Yearly need: 60. The part carries the drive for a robot's wrist roll from a gear near the elbow to a reducer at the forearm's far end.

Measured from the near end of the gear's 44 mm bore, which lies 36 mm inside the gear, that bore runs over 42 mm, with a keyway 6 wide. The reducer's input is a splined hub, module 1 with 43 teeth, from 642 to 679 mm. The reducer must plug on and off endways, and the hub needs some freedom along the axis.

A second shaft, 30 mm across, turns inside this one over its whole length and mustn't touch it. Peak torque is 48 N m with the reducer's losses, at about 940 rpm, in both directions. The shop's lathe takes 700 mm between centres.

A shaft with another inside it has to be a tube. I take 45 x 5 in quenched and tempered 42CrMo4, which needs no heat treatment after machining. Its 35 mm bore leaves 2.5 mm round the inner shaft. At 678 mm it fits the lathe in one piece, so there is no joint to run out.

The gear's end is turned down and ground to just over 44 mm for a press fit, with a 1 mm lead-in. A key seat 2.5 deep backs up the fit and leaves 2 mm of wall. Its cut reaches 3 mm up from the floor: one of only 2.5 would end 22 mm from the axis, just under the ground surface, and leave a skin 0.015 mm thick over the middle of the key seat.

The splines are hobbed straight into the 45 mm outside over 32 mm, with a 2 mm cone to find the hub. Behind them a 10 mm neck, 40 across, lets the hob run out. That is the thinnest full ring: 48 N m gives 9 MPa of shear there. The splines slide, so the hub keeps its freedom.

CAD program (FreeCAD, mm):

```python
"""A4 shaft, for the wrist roll. z runs along it from the elbow axis: the near end of the gear's 44 mm bore, the brief's zero, is at z = 313."""

import math
import FreeCAD as App
import Part
from FreeCAD import Vector

TIGHT = 0.015  # on the radius of the seat for a gear
SPLINE_LEAD_IN, SPLINE_PLAY = 2, 0.01  # the play is that of shaft and hub each
d, wall, start, end, key, seat = 45, 5, 313, 991, 334, 42
module, teeth, long, relief = 1, 43, 32, 10  # splines
SEAT_LEAD_IN = 1
SEAT_STEP = 0.5


def polar(r, angle):
    return Vector(r * math.cos(math.radians(angle)), r * math.sin(math.radians(angle)), 0)


def key_seat(d, z):
    """The cutter for the seat of a key: DIN 6885, the low form on tubes."""
    wide, usual, deep = 6, 20, 2.5
    x, r = d / 2 - deep, wide / 2
    z0, z1 = z - usual / 2, z + usual / 2
    a, b = Vector(x, -r, z0 + r), Vector(x, r, z0 + r)
    c, e = Vector(x, r, z1 - r), Vector(x, -r, z1 - r)
    outline = Part.Wire([
        Part.Arc(a, Vector(x, 0, z0), b).toShape(),
        Part.LineSegment(b, c).toShape(),
        Part.Arc(c, Vector(x, 0, z1), e).toShape(),
        Part.LineSegment(e, a).toShape(),
    ])
    return Part.Face(outline).extrude(Vector(deep + 0.5, 0, 0))  # out past the ground seat


def tooth_gap(module, teeth, backlash):
    """The gap between two 20 degree involute teeth, on +x."""
    pitch_r, pressure = module * teeth / 2, math.radians(20)
    base_r, root_r = pitch_r * math.cos(pressure), pitch_r - 1.25 * module

    def flank(r, side):
        roll = math.acos(min(base_r / r, 1))
        return polar(r, side * math.degrees((math.pi * module / 2 + backlash) / (2 * pitch_r) + math.tan(roll) - roll - math.tan(pressure) + pressure))

    radii = [root_r + module * k for k in (0.42, 0.8, 1.25, 1.7, 2.1, 2.4)]
    land = max(flank(radii[0], 1).y - 0.46 * module, 0.06 * module)
    sides = []
    for side in (1, -1):
        curve = Part.BSplineCurve()
        curve.interpolate([flank(r, side) for r in radii])
        # root fillet, tangent to the land's end along y
        foot = flank(radii[0], side)
        dx, dy = foot.x - root_r, abs(foot.y) - land
        r, half = (dx ** 2 + dy ** 2) / (2 * dx), math.atan2(dx, dy)
        middle = Vector(root_r + r * (1 - math.cos(half)), side * (land + r * math.sin(half)), 0)
        fillet = Part.Arc(Vector(root_r, side * land, 0), middle, foot)
        sides.append((fillet.toShape(), curve.toShape()))
    (left_fillet, left_flank), (right_fillet, right_flank) = sides
    floor = Part.LineSegment(Vector(root_r, -land, 0), Vector(root_r, land, 0)).toShape()
    top = Part.Arc(flank(radii[-1], 1), Vector(radii[-1], 0, 0), flank(radii[-1], -1)).toShape()
    return Part.Face(Part.Wire([floor, left_fillet, left_flank, top, right_flank, right_fillet]))


seat_d = d - 2 * SEAT_STEP
bore_r = d / 2 - wall
r, seat_r = d / 2, seat_d / 2 + TIGHT
tip, root = module * (teeth / 2 + 1), module * (teeth / 2 - 1.5)

shaft_profile = [
    (bore_r, start),
    (seat_r - SEAT_LEAD_IN, start),
    (seat_r, start + SEAT_LEAD_IN),
    (seat_r, start + seat),
    (r, start + seat),
    (r, end - long - relief),
    # splined end: relief, teeth and lead-in cone
    (root, end - long - relief),
    (root, end - long),
    (tip, end - long),
    (tip, end - SPLINE_LEAD_IN),
    (tip - SPLINE_LEAD_IN, end),
    (bore_r, end),
]
points = [Vector(x, 0, z) for x, z in shaft_profile]
shaft = Part.Face(Part.makePolygon(points + points[:1])).revolve(Vector(0, 0, 0), Vector(0, 0, 1), 360)

shaft = shaft.cut(key_seat(seat_d, key))

# the cutters run out into the relief and past the end
gap = tooth_gap(module, teeth, SPLINE_PLAY).extrude(Vector(0, 0, long + 2))
gap.translate(Vector(0, 0, end - long - 1))
gaps = [gap.rotated(Vector(0, 0, 0), Vector(0, 0, 1), 360 * k / teeth) for k in range(teeth)]

result = shaft.cut(gaps)
Part.show(result)
```
